This is the left wall of a floor robot's battery tunnel, and also its main lengthwise beam. Lengths run from the drive axle, rearward positive; heights from the ground.

The wall stands on the tunnel's floor, top face at 38, from -335 to 334. Other 4 mm plates meet it: the tunnel roof at 241 to 245, the bay floor at 169 to 173, cross walls at -218 and 218, and the top frame from 291 up. The roof has tenons 16 long at -10 and 218, the bay floor at -80, 40 and 170. An 8 mm latch lug joins at 330, 150 high. The end of a 20 mm pivot pin reaches into the wall at -170, 100 high. The right wall is this one's mirror image; there, a cover's 6 mm peg rests in a hole at -142.5, 260 high.

Cables cross above the roof. A pack 75 wide enters from the rear. The wall carries up to half of 2,450 N between supports at -170 and 245. We build 1,200 a year.

Height gives this beam its stiffness, so thin sheet will do: 4 mm S235, laser-cut, with one small bend.

Between the cross walls it runs up to the top frame. Behind them it drops to 247, just above the roof. Tenons and slots locate the neighbouring plates for welding.

Three windows above the roof pass cables, a fourth lies ahead of the roof, and three lower ones save weight. At mid-span, where an upper and a lower window overlap, the section modulus is still about 18,900 mm³. Half the load at mid-span gives 1,225 x 415/4 = 127,000 N·mm, or 7 MPa. Behind 228 the modulus falls to about 16,800 mm³, but so near the rear support the moment is under a tenth of that.

The hole at the pivot is 24 wide, so it clears the pin by 2 mm all round and leaves guiding it to other plates. At the rear edge, a lip between heights 56 and 124 bends outward by 20 degrees and widens the mouth by 7 mm.

The part in CadQuery (millimetres):

```python
"""Keel wall, drawn flat: x runs rearward from the drive axle, y is the height over the ground, and z runs outward from the tunnel."""

import math
import cadquery as cq

HEIGHT = 300
PLATE_T = 5
SHELF = 177.5
PLATE_LOW = HEIGHT - PLATE_T
WALL = 3
SHEET = 4
BEND_R = 4
TENON = 16
TENON_PLAY = 0.25
KEEL_TENONS = (-270, -110, 70, 290)
BULK_TENONS = (130, 215)
ROOF_TENONS = (-10, 218)
FLOOR_TENONS = (-80, 40, 170)
FLARE_L, FLARE_ANGLE, FLARE_Z = 20, 20, (56, 124)  # the mouth of the battery's tunnel is 7 wider on every side
KEEL_FRONT, KEEL_REAR, KEEL_TOE = -335, 334, 56
TUNNEL_Z = 34
ROOF_Z = 241
FLOOR_TOP = SHELF - WALL - 1.5
FRAME_Z = PLATE_LOW - SHEET
FLOOR_Z = FLOOR_TOP - SHEET
BULK_Y = 218
BULK_OUT = BULK_Y + SHEET
LATCH_Z = 150
LATCH_T = 8
CABLE_SILL = ROOF_Z + 6
PIVOT_Y = -170
PIVOT_Z = 100
PIN_D = 20
SEAT_Z = 240
STUD_COVER_PEG = (-142.5, 260)


def sin(degrees):
    return math.sin(math.radians(degrees))


def cos(degrees):
    return math.cos(math.radians(degrees))


def blocks(points, size):
    return cq.Workplane("XY").pushPoints(points).rect(*size).extrude(SHEET)


def window(us, vs, radius):
    """A block with rounded corners, to cut from the sheet."""
    return blocks([(sum(us) / 2, sum(vs) / 2)], (us[1] - us[0], vs[1] - vs[0])).edges("|Z").fillet(radius)


FLOOR_MID, BULK_MID = (level + SHEET / 2 for level in (FLOOR_Z, BULK_Y))
ALONG_U, ALONG_V = (TENON, SHEET), (SHEET, TENON)


def slots(points, size):
    """Slots for tenons of this size."""
    return blocks(points, [side + TENON_PLAY for side in size])


def flare(edge, levels):
    """A lip bent up from a plate's edge."""
    knee = edge + 2
    outer = BEND_R + SHEET
    centre = knee - outer * math.tan(math.radians(FLARE_ANGLE / 2))

    def on_bend(radius, angle):
        return centre + radius * sin(angle), outer - radius * cos(angle)

    end = (knee + FLARE_L * cos(FLARE_ANGLE), FLARE_L * sin(FLARE_ANGLE))
    tip = (end[0] - SHEET * sin(FLARE_ANGLE), end[1] + SHEET * cos(FLARE_ANGLE))
    return (
        cq.Workplane("XZ", origin=(0, max(levels), 0))
        .moveTo(edge, 0)
        .lineTo(centre, 0)
        .threePointArc(on_bend(outer, FLARE_ANGLE / 2), on_bend(outer, FLARE_ANGLE))
        .lineTo(*end)
        .lineTo(*tip)
        .lineTo(*on_bend(BEND_R, FLARE_ANGLE))
        .threePointArc(on_bend(BEND_R, FLARE_ANGLE / 2), on_bend(BEND_R, 0))
        .lineTo(edge, SHEET)
        .close()
        .extrude(max(levels) - min(levels))
    )


low, tail = TUNNEL_Z + SHEET, CABLE_SILL
wall = (
    cq.Workplane("XY")
    .polyline([(KEEL_FRONT, low), (KEEL_REAR, low), (KEEL_REAR, tail), (BULK_OUT + 6, tail), (BULK_OUT + 6, FRAME_Z), (-BULK_Y, FRAME_Z),
               (-BULK_Y, KEEL_TOE), (KEEL_FRONT, KEEL_TOE)])
    .close()
    .extrude(SHEET)
    .edges("|Z")
    .filter(lambda e: abs(e.Center().y - tail) < 0.01)
    .fillet(5)
)
wall = wall.cut(window((-210, -150), (SEAT_Z - 8, 284), 6))
for ys in ((-135, -20), (0, 100), (115, 208)):  # cable ways over the battery
    wall = wall.cut(window(ys, (tail, 284), 8))
for ys in ((-50, 60), (85, 190), (215, 300)):
    wall = wall.cut(window(ys, (65, 145), 15))
wall = wall.cut(cq.Workplane("XY").moveTo(PIVOT_Y, PIVOT_Z).circle((PIN_D + 4) / 2).extrude(SHEET))
wall = wall.cut(cq.Workplane("XY").moveTo(*STUD_COVER_PEG).circle(6.6 / 2).extrude(SHEET))
wall = (
    wall.union(flare(KEEL_REAR, FLARE_Z))
    .union(blocks([(y, low - SHEET / 2) for y in KEEL_TENONS], ALONG_U))
    .union(blocks([(-BULK_MID, z) for z in BULK_TENONS], ALONG_V))
    .cut(slots([(y, ROOF_Z + SHEET / 2) for y in ROOF_TENONS] + [(y, FLOOR_MID) for y in FLOOR_TENONS], ALONG_U))
    .cut(slots([(BULK_MID, FRAME_Z)], ALONG_V))
    .cut(slots([(KEEL_REAR - LATCH_T / 2, LATCH_Z)], (LATCH_T, TENON)))
)

result = wall
```
